Seal the lid of a motor's connection box against dust, oil mist and splashed water. The operator opens this lid for repairs, and the seal must close again afterwards.

With x and y from the motor's axis, the box's rim runs through (±29, -70), (±71, -41), (±71, 116) and (±35, 134.5), with corners rounded to 12 mm. The rim's wall is 4 mm wide. The lid stands 2.5 mm past it all round.

Six M5 screws hold the lid at (±24, -63.5), (±64, 34) and (±28, 127.5). Round each, the box has a metal stop 9 mm across and 1.6 mm high, on a boss 15 mm across. The lid lands on these stops. Between them it is a 5 mm aluminium plate, and its corners lie outside the lines from screw to screw.

We need 1,200 a year.

The stops fix the closed gap at 1.6 mm, so the thickness sets the squeeze. A 2 mm sheet is squeezed by 0.4 mm, a fifth, however hard the screws are turned.

NBR stands up to oil mist. I choose a soft grade, 55 Shore A, because a hard one would lift the lid's corners, which no screw holds directly.

The band covers the rim's 4 mm wall and runs 1.2 mm past it, still under the lid's edge. Round each screw it widens to an eye 15.6 mm across, with a 9.4 mm hole that drops over the 9 mm stop. The six eyes also hold the gasket in place while the lid goes on.

It is flat and of one thickness, so a steel-rule die cuts it from sheet in one piece, with no joint to leak.

The model, in build123d:

```python
"""Lid gasket."""

import math
from build123d import *

ROOT_ROUND = 3
BOX_CORNERS = ((29, -70), (71, -41), (71, 116), (35, 134.5))  # one half of the rim
BOX_ROUND = 12
BOX_WALL = 4
LID_SCREWS = [(side * x, y) for x, y in ((24, -63.5), (64, 34), (28, 127.5)) for side in (1, -1)]
LID_BOSS_D = 15
GASKET_EYE = (9.4, 15.6)
GASKET_T = 2
GASKET_OVER = 1.2


def outline(points, plane=Plane.XY):
    """A closed outline through (x, y), or (x, y, radius) where the corner is rounded."""
    with BuildSketch(plane) as sketch:
        Polygon(*[p[:2] for p in points], align=None)
        for radius in {p[2] for p in points if len(p) > 2}:
            corners = [p[:2] for p in points if p[2:] == (radius,)]
            fillet([v for v in sketch.vertices() if any(math.dist((v.X, v.Y), c) < 1e-4 for c in corners)], radius)
    return sketch.sketch


def box_outline(grow, z, lugs=False):
    """The rim's outline, grown all round; with lugs, less the bosses of the lid's screws."""
    corners = [*BOX_CORNERS, *[(-x, y) for x, y in BOX_CORNERS[::-1]]]
    with BuildSketch(Plane.XY.offset(z)) as sketch:
        add(outline([(x, y, BOX_ROUND) for x, y in corners]))
        if grow:
            offset(amount=grow)
        if lugs:
            with Locations(LID_SCREWS):
                Circle(LID_BOSS_D / 2, mode=Mode.SUBTRACT)
            offset(amount=-ROOT_ROUND)
            offset(amount=ROOT_ROUND)
    return sketch.sketch


def gasket_outline():
    with BuildSketch() as sketch:
        add(box_outline(GASKET_OVER, 0))
        add(box_outline(-BOX_WALL, 0), mode=Mode.SUBTRACT)
        with Locations(LID_SCREWS):
            Circle(GASKET_EYE[1] / 2)
            Circle(GASKET_EYE[0] / 2, mode=Mode.SUBTRACT)
    return sketch.sketch


with BuildPart() as gasket:
    extrude(gasket_outline(), amount=GASKET_T)

result = gasket.part
```
